- Covers the hot plate of a benchtop oven.
- Datum: the front rim's plane, at the body's centre. The body is 670 x 450; the rear rim lies 1 lower.
- Hinges: pin line 5 behind the rear face, at rim level; two M4 screws each at x ±232 ±12.5, 12.5 up. Together they resist with 3 N m.
- At the open stop each hinge puts 9 N m into stiffeners inside the rear edge, which need a wall and a flange to sit on.
- Handle: two M4, 96 apart, 21.5 up the front. Lifting there, 487 from the pins, may take 25 N. Fittings add 0.48 N m.
- Fume vent at the centre of the top: 96 flange, a 70 mouth that drops 7 through, three M3 on an 81 circle.
- Top at most 58 above the rim.
- Yearly volume: 2,000.

Lifting force sets the gauge. In 0.91 mm DC01 the folded lid weighs about 2.95 kg. Centred 230 from the pins, it gives 6.66 N m, and with fittings and friction the hand lifts 10.1 / 0.487 = 21 N. Sheet of 1.21 would need about 25 N and use up the limit.

Thin sheet needs folds to be stiff. The lid is 674 x 450 x 40, with 13 mm bevels along the sides and flanges turned in all round its foot. Front and rear flanges are 20 deep; the front one rests on the rim, and the rear one seats the hinge stiffeners. The side flanges are 14, so the brake's punch can get out.

It is laser-cut and bent from one gauge with one radius, with reliefs where folds meet. Corners are welded and ground before powder coating.

A 74 hole passes the vent's dish and leaves metal for its three screws.

The part in CadQuery (millimetres):

```python
"""Lid."""

from math import atan2, degrees, radians, tan
import cadquery as cq

SHEET = 0.91
BEND_R, SEAM, STUB = 1.2, 0.2, 4  # inside radius; gap at a welded corner; leg of a root bend
CLEAR_M3 = 3.4
CLEAR_M4 = 4.5
DEPTH = 450
REAR = DEPTH / 2
LID_W, LID_H, BEVEL, RETURN = 674, 40, 13, 20
SIDE_RETURN = 14  # narrower than the front flange so that the brake's punch passes
HANDLE_PITCH = 96
HANDLE_Z = 21.5
HINGE_X = 232
HINGE_PITCH = 25
HINGE_SCREWS = [i * HINGE_X + j * HINGE_PITCH / 2 for i in (-1, 1) for j in (-1, 1)]
VENT_MOUTH = 70
VENT_CIRCLE = 81


def fold(plane, points, sheet, start, end, radius=BEND_R):
    """Folded sheet between two stations; the points go anticlockwise round the outside of its bends."""
    legs = [(cq.Vector(*q) - cq.Vector(*p)).normalized() for p, q in zip(points, points[1:])]
    normals = [cq.Vector(-leg.y, leg.x) for leg in legs]
    inside = []
    for p, m, n in zip(points, normals[:1] + normals, normals + normals[-1:]):
        corner = cq.Vector(*p) + (m + n) * (sheet / (1 + m.dot(n)))
        inside.append((corner.x, corner.y))
    section = cq.Sketch().polygon(points + inside[::-1] + points[:1])
    for outer, inner in zip(points[1:-1], inside[1:-1]):
        section = section.reset().vertices(cq.NearestToPointSelector((*inner, 0))).fillet(radius)
        section = section.reset().vertices(cq.NearestToPointSelector((*outer, 0))).fillet(radius + sheet)
    return cq.Workplane(plane).workplane(offset=start).placeSketch(section.reset()).extrude(end - start)


r, x, side = BEND_R + SHEET, LID_W / 2, REAR - SHEET - SEAM
flat = x - BEVEL - r * tan(radians(45 / 2))  # where the top ends and the bevel's bend begins
right = [(x - SIDE_RETURN, 0), (x, 0), (x, LID_H - BEVEL), (x - BEVEL, LID_H)]
section = right + [(-u, v) for u, v in reversed(right)]
mitre = cq.Vector(SIDE_RETURN - r - 1, RETURN - r - 1)

lid = fold("XZ", section, SHEET, -side, side)

# reliefs for the front and rear walls and their flanges
ends = [(0, -REAR), (0, REAR)]
lid = lid.cut(
    cq.Workplane("XY", origin=(0, 0, LID_H)).pushPoints(ends).box(2 * flat, 2 * (r + 0.5), 2 * r)
)
lid = lid.cut(cq.Workplane("XY").pushPoints(ends).box(LID_W + 2, 2 * r, 2 * r))

# rear wall and flange, mirrored to the front
rear = (
    cq.Workplane("XZ", origin=(0, REAR, 0))
    .polyline([(x, r), right[2], (x - BEVEL + r, LID_H - r),
               (BEVEL - x - r, LID_H - r), (-x, LID_H - BEVEL), (-x, r)])
    .close()
    .extrude(SHEET)
    .union(fold("YZ", [(REAR, LID_H - STUB), (REAR, LID_H), (REAR - STUB, LID_H)], SHEET, 1 - flat, flat - 1))
    .union(fold("YZ", [(REAR - RETURN, 0), (REAR, 0), (REAR, STUB)], SHEET, r - x, x - r))
)
lid = lid.union(rear).union(rear.mirror("XZ"))

# corner reliefs and mitres of the flanges
lid = lid.cut(cq.Workplane("XY").rarray(LID_W, DEPTH, 2, 2).box(2 * (r + 1), 2 * (r + 1), 2 * r))
for i in (-1, 1):
    for j in (-1, 1):
        lid = lid.cut(
            cq.Workplane("XY")
            .box(2 * mitre.Length + 1, SEAM, 2 * r)
            .rotate((0, 0, 0), (0, 0, 1), i * j * degrees(atan2(mitre.y, mitre.x)))
            .translate((i * (x - SIDE_RETURN), j * (REAR - RETURN), 0))
        )

lid = lid.cut(
    cq.Workplane("XZ", origin=(0, REAR, 0))
    .pushPoints([(u, HINGE_PITCH / 2) for u in HINGE_SCREWS])
    .circle(CLEAR_M4 / 2)
    .extrude(SHEET)
)
lid = lid.cut(
    cq.Workplane("XZ", origin=(0, SHEET - REAR, 0))
    .pushPoints([(-HANDLE_PITCH / 2, HANDLE_Z), (HANDLE_PITCH / 2, HANDLE_Z)])
    .circle(CLEAR_M4 / 2)
    .extrude(SHEET)
)
lid = lid.cut(cq.Workplane("XY").circle(VENT_MOUTH / 2 + 2).extrude(2 * LID_H))
lid = lid.cut(
    cq.Workplane("XY")
    .polarArray(VENT_CIRCLE / 2, 60, 360, 3)
    .circle(CLEAR_M3 / 2)
    .extrude(2 * LID_H)
)

result = lid
```
